The side blade of a floor scrubber hangs on a gate that swings out by 97° for brush changes, and the gate's post turns between two of these lugs, one above and one below. From the pivot axis, the deck's steel end plate, to which the lug is fixed, stands 19.5 mm away; the post is 25 mm square and 118 mm long, and a shoulder screw with a 10 mm shoulder, 10 mm long, passes through the lug into each end of it. If the blade snags, the lower lug takes about 1.5 kN along the end plate, in constant wet, and 1,200 lugs a year are called for.

The screw's shoulder is 10 mm long, so the lug can be 9.53 mm plate and the post still turns freely. I cut it by laser from stainless 304, which can be welded to the end plate and left bare in the wet. The hole is drilled to 10.1 mm afterwards, because the pin turns in it.

The lug is 24 mm wide, just under the post's 25 mm, and its end is rounded 12 mm beyond the axis. Nothing then stands out past the post to catch on racking. About 7 mm of steel remains round the hole.

The snag load bends the lug in its own plane at the weld: 1,500 N x 19.5 mm / (9.53 x 24² / 6) = 32 MPa. The pin presses with 1,500 / (10.1 x 9.53) = 16 MPa. Both are low, so a plain flat piece without a gusset is enough.

The model, in build123d:

```python
"""Gate lug."""

import math
from build123d import *

PLATE = 4.76
HEAVY = 9.53
PIN_BORE = 10.1
DECK_X = 408
DECK_OUT = DECK_X + PLATE
POST_W = 25
ARM_X = DECK_OUT + 32
POST_X = ARM_X - POST_W / 2


def outline(corners, radius=0):
    """A closed sketch through corners (u, v) or (u, v, radius)."""
    points, edges, ends = [Vector(c[0], c[1]) for c in corners], [], []
    for k, (corner, p) in enumerate(zip(corners, points)):
        r = corner[2] if len(corner) > 2 else radius
        a, b = (points[k - 1] - p).normalized(), (points[(k + 1) % len(points)] - p).normalized()
        half = math.radians(a.get_angle(b)) / 2
        ends.append((p + a * (r / math.tan(half)), p + (a + b).normalized() * (r / math.sin(half) - r), p + b * (r / math.tan(half))) if r else (p, p, p))
    for k, (start, middle, end) in enumerate(ends):
        assert (start - ends[k - 1][2]).dot(points[k] - points[k - 1]) > -1e-6, f"radii overlap before {corners[k]}"
        if (ends[k - 1][2] - start).length > 1e-6:
            edges.append(Edge.make_line(ends[k - 1][2], start))
        if start != end:
            edges.append(Edge.make_three_point_arc(start, middle, end))
    face = Face(Wire(edges))
    return face if face.normal_at().Z > 0 else -face


with BuildPart() as lug:
    extrude(outline([(DECK_OUT - POST_X, -12), (12, -12, 11.5), (12, 12, 11.5), (DECK_OUT - POST_X, 12)]), HEAVY)
    Hole(PIN_BORE / 2)

result = lug.part
```
